- Keeps five cables, together about 14 mm thick, off a hollow shaft that spins round them at up to 2,960 rpm.
- Datum: the front of an 8 mm thick aluminium web with a Ø27 bore. The web turns slowly with the cables.
- The spinning bore, Ø29, begins 1 mm behind the web and ends 74 mm behind the datum.
- In front of the web there is free room, Ø57 less the screw heads on that circle: keep within Ø48.
- It goes in from the front. The back of the web can't be reached afterwards.
- Cables slide a little in it as they twist.
- Greasy air, indoors.
- 400 are needed a year.

The sleeve has to turn with the cables, not with the shaft, so it is held in the web. Acetal is slippery for the cables and springy enough to snap in. It is turned from bar, since 400 a year don't pay for a mould.

A Ø33 × 3 collar stops it at the front of the web. The next 8 mm are 0.08 mm over the bore and sit tight. Just behind the web a barb stands 0.35 mm proud of the bore's radius and locks it, so nobody has to reach the back.

From there on the tube is Ø26.4 and runs with 1.3 mm of air inside the spinning bore. A 23 mm bore leaves 1.7 mm of wall and ample room for the bundle. The sleeve reaches 78 mm back and stands 4 mm out of the spinning bore's mouth, so that its edge can't touch the cables, which enter along the axis. The collar's bore is bevelled where they leave.

The model, in CadQuery:

```python
"""Roll sleeve."""

import cadquery as cq

LEAD_IN = 0.5

WAVE_ROLL_FACE = 21
ROLL_SEAT = 119
SLEEVE_D, SLEEVE_BORE, SLEEVE_X = 27, 23, 70

ROLL_FACE_X = ROLL_SEAT + WAVE_ROLL_FACE
ROLL_WEB = 8
SLEEVE_L, SLEEVE_COLLAR, SLEEVE_PRESS = ROLL_FACE_X + ROLL_WEB - SLEEVE_X, (33, 3), 0.08
BARB_R, BARB_Z = SLEEVE_D / 2 + 0.35, ROLL_WEB + 0.1  # it snaps in behind the roll flange's web
SLEEVE_OUTSIDE = [(SLEEVE_D / 2 - 0.8, SLEEVE_L), (SLEEVE_D / 2 - 0.3, SLEEVE_L - LEAD_IN), (SLEEVE_D / 2 - 0.3, BARB_Z + 4), (BARB_R, BARB_Z + 1), (BARB_R, BARB_Z),
                  ((SLEEVE_D + SLEEVE_PRESS) / 2, BARB_Z), ((SLEEVE_D + SLEEVE_PRESS) / 2, 0), (SLEEVE_COLLAR[0] / 2, 0), (SLEEVE_COLLAR[0] / 2, -SLEEVE_COLLAR[1])]
SLEEVE_INSIDE = [(SLEEVE_BORE / 2, SLEEVE_L), (SLEEVE_BORE / 2, 1 - SLEEVE_COLLAR[1]), (SLEEVE_BORE / 2 + 1, -SLEEVE_COLLAR[1])]

result = (
    cq.Workplane("XZ")
    .polyline(SLEEVE_OUTSIDE + SLEEVE_INSIDE[::-1])
    .close()
    .revolve(360, (0, 0, 0), (0, 1, 0))
)
```
